- Job: joins the foot of a hanging leg to a cross bar just beyond the end of a cargo drone's load box. Four such joints carry the cargo in flight.
- Datum: the point where the axes of bar and leg cross.
- Cross bar: round tube, 30 mm outside, runs straight through.
- Leg: round tube, 25 mm outside, rises at 80.6° to the bar, leaning inboard. Its end is cut to suit.
- Room: the next fitting on the bar begins 31 mm outboard of the datum. Inboard and along the leg there is space.
- Load: 2 kN pull along the leg, which is 2,350 N of cargo at 1.7 g on two of the four legs.
- One hidden fault in the leg's joint must not drop the cargo.
- Outdoors, in rain. Every gram flies.
- 160 a year.

Two sleeves at 80.6° must hold thin tubes without crushing them, so I bond both. The bar's sleeve is 49 mm long, from 21 mm outboard to 28 mm inboard, which clears the next fitting by 10 mm. The leg's seat is 36 mm deep. Over that length 2 kN puts only 2,000 / (π x 25 x 36) = 0.7 MPa on the glue.

A poor bond can't be seen, so a 5 mm cross pin backs it up in the middle of the seat, 38 mm from the datum. In double shear it sees about 50 MPa.

Bores are 0.2 mm over the tubes for glue, and walls are 2.4 mm. The leg's seat stops about 2.5 mm short of the bar's bore, so the leg has a solid floor. A 3 mm fillet eases the corner between the sleeves.

At 160 a year I mill it from a 6061-T6 block from both sides, then bore and drill it. Anodising keeps the weather off.

CAD program (build123d, mm):

```python
"""Inner tee. The origin is where the axes of bar and leg cross; x runs inboard along the bar, y upward.
The points of legs and struts below are in the drone's own frame, with z upward."""

import math
from functools import cache
from build123d import *

LEAD_IN = 0.5
BOND = 0.2  # play across a bonded tube seat
HUB_Z = 1310
HUB_HALF = 125  # half the height inside the hub that the leg hangs from
BOTTOM_T = 2.3
SKID_D = 40
LEG_D = 30
STRUT_D = 25
SKID_X = 490
CUSHION_D = 64
SKID_Z = CUSHION_D / 2
UNDERSIDE = HUB_Z - HUB_HALF - BOTTOM_T
CROSS_Y = 445
CROSS_Z = 212
LEG_PLATE_T = 10
LEG_FOOT, LEG_TOP = Vector(SKID_X, 745, SKID_Z), Vector(SKID_X, 120, UNDERSIDE - LEG_PLATE_T)
STRUT_FOOT, STRUT_KNEE = Vector(SKID_X, 680, SKID_Z), Vector(395, CROSS_Y, CROSS_Z)
INNER_KNEE, INNER_TOP = Vector(345, CROSS_Y, CROSS_Z), Vector(186, CROSS_Y, UNDERSIDE - LEG_PLATE_T)
TEE_WALL, TEE_FILLET, TEE_SEAT = 2.5, 3, 36
LEG_PIN_HOLE = 5.1
LEG_PIN_IN = 18
X, Y, Z = Vector(1, 0, 0), Vector(0, 1, 0), Vector(0, 0, 1)
UPRIGHT = (Align.CENTER, Align.CENTER, Align.MIN)


def polar(r, angle, z=0.0):
    return Vector(r * math.cos(math.radians(angle)), r * math.sin(math.radians(angle)), z)


def drill(points, way, d, depth):
    with Locations(*[Plane(Vector(p), z_dir=way) for p in points]):
        Cylinder(d / 2, depth, align=UPRIGHT, mode=Mode.SUBTRACT)


def lead_in(points, way, d):
    with Locations(*[Plane(Vector(p), z_dir=way) for p in points]):
        Cone(d / 2 + LEAD_IN, d / 2, LEAD_IN, align=UPRIGHT, mode=Mode.SUBTRACT)


def seat(middle, way, d, length):
    """A bore right through, with a lead-in at both ends."""
    start, end = Vector(middle) - way * length / 2, Vector(middle) + way * length / 2
    drill([start], way, d, length)
    lead_in([start], way, d)
    lead_in([end], -way, d)


TEES = {  # the tube that runs through, the tube that branches off, the angle between them
    "Foot tee": (SKID_D, LEG_D, (LEG_TOP - LEG_FOOT).get_angle(-Y)),
    "Strut tee": (SKID_D, STRUT_D, (STRUT_KNEE - STRUT_FOOT).get_angle(-Y)),
    "Knee tee": (LEG_D, STRUT_D, (STRUT_FOOT - STRUT_KNEE).get_angle(X)),
    "Inner tee": (LEG_D, STRUT_D, (INNER_TOP - INNER_KNEE).get_angle(-X)),
    "Side tee": (LEG_D, STRUT_D, (LEG_TOP - LEG_FOOT).get_angle(-Y)),
    "Square tee": (LEG_D, STRUT_D, 90)}


def tee_sizes(name):
    """Outer radii of run and branch, the run's two ends, and the floor and the mouth of the branch's seat."""
    run_d, branch_d, angle = TEES[name]
    run, branch, a = run_d / 2 + TEE_WALL, branch_d / 2 + TEE_WALL, math.radians(angle)
    start = round(min(run / math.tan(a) - branch / math.sin(a) - 9, -branch * math.sin(a) - 3))
    end = round(run / math.tan(a) + branch / math.sin(a) + TEE_FILLET / math.tan(a / 2) + 6)
    floor = math.ceil((run_d / 2 + 2 + branch_d / 2 * math.cos(a)) / math.sin(a))
    return run, branch, start, end, floor, floor + TEE_SEAT


FLOORS = {name: tee_sizes(name)[4] for name in TEES}
TEE_PIN = polar(FLOORS["Inner tee"] + LEG_PIN_IN, TEES["Inner tee"][2])


def tee(name):
    run_d, branch_d, angle = TEES[name]
    run, branch, start, end, floor, mouth = tee_sizes(name)
    way = polar(1, angle)
    with BuildPart() as piece:
        with BuildSketch(Plane((start, 0, 0), x_dir=-Y, z_dir=X)):
            Circle(run)
        extrude(amount=end - start)
        with BuildSketch(Plane((0, 0, 0), x_dir=Z.cross(way), z_dir=way)):
            Circle(branch)
        extrude(amount=mouth)
        fillet([e for e in piece.edges() if e.geom_type not in (GeomType.LINE, GeomType.CIRCLE)], TEE_FILLET)
        seat(((start + end) / 2, 0, 0), X, run_d + BOND, end - start)
        drill([way * mouth], -way, branch_d + BOND, TEE_SEAT)
        lead_in([way * mouth], -way, branch_d + BOND)
    return piece.part


@cache
def make_inner_tee():
    plain = tee("Inner tee")
    with BuildPart() as piece:
        add(plain)
        drill([TEE_PIN + Z * STRUT_D], -Z, LEG_PIN_HOLE, 2 * STRUT_D)
    return piece.part


result = make_inner_tee()
```
